This part closes one side of the front of a tracked carrier's hull. It keeps out rain and mud, and passes wheel loads into the hull. 120 are needed a year, for left and right.

Datum: x rearward from the front wall, z up from the ground, in mm.

- Front wall: upright at x 0 from z 211 up, then sloping at 45 degrees to x 67, z 144, on top of the tube below.
- A 30 mm square tube butts on the inner face at x 64 to 94, z 114 to 144.
- Floor: top at z 114. Deck frame: underside at z 378.
- A cross member, 50 x 30 with 6 mm corners, passes through at x 160 to 210, z 114 to 144. It pushes up with 9.6 kN at worst.
- The rear side wall starts at x 269 and lies against the outer face.
- On the left, a motor controller's base covers x 150 to 280, z 170 to 360. It needs one flat, bare metal face to shed heat. Four M5 weld studs on the inner face hold it, at x 165 and 265, z 177 and 353.

Everything this part meets lies in one plane, so it is a flat laser-cut blank of 2.5 mm S235, welded in and powder-coated with the hull. The patch under the controller is masked, studs and all, so that it stays bare. Without bends, the same blank serves either side; only the left one gets the studs.

The front edge follows the wall and its 45 degree slope. The rear edge runs to x 290. That gives a 21 mm lap under the side wall for the weld, and keeps the whole controller base on one sheet, with 10 mm to spare.

The cross member sits in a notch open at the bottom, 50.4 wide for a 50 mm tube, so the plate can be lowered over it. The notch's corners take the tube's 6 mm radius. About 38 mm of flat top bears the load: 9,600 N / (38 x 2.5) = 101 MPa, well under the yield of S235 even before the weld helps.

The part in OpenSCAD (millimetres):

```openscad
// Nose side.

$fn = 96;

SHEET = 2.5;
RIVET_NUT_LIP = 1.5;
DECK_TOP = 412;
TUBE = 30;
RIM_TOP = DECK_TOP - SHEET - RIVET_NUT_LIP;
HULL_TOP = RIM_TOP - TUBE;
FLOOR = 114;
CHIN_Z = 211;
SEAM_X = 269;
SEAM_LAP = 21;
FRONT_TUBE_X = 79;
CROSS_X = [185, 820];
CROSS_W = 50;
CROSS_R = 6;

module cross_notch() {
    offset(r = CROSS_R)
        square([CROSS_W + 0.4 - 2 * CROSS_R, 2 * TUBE - 2 * CROSS_R], center = true);
}

front = FRONT_TUBE_X - TUBE / 2;
rear = SEAM_X + SEAM_LAP;

module side() {
    rotate([90, 0, 0])
        linear_extrude(height = SHEET, center = true)
            difference() {
                polygon([
                    [0, HULL_TOP],
                    [0, CHIN_Z],
                    [front, CHIN_Z - front],
                    [front, FLOOR],
                    [rear, FLOOR],
                    [rear, HULL_TOP]
                ]);
                translate([CROSS_X[0], FLOOR])
                    cross_notch();
            }
}

side();
```
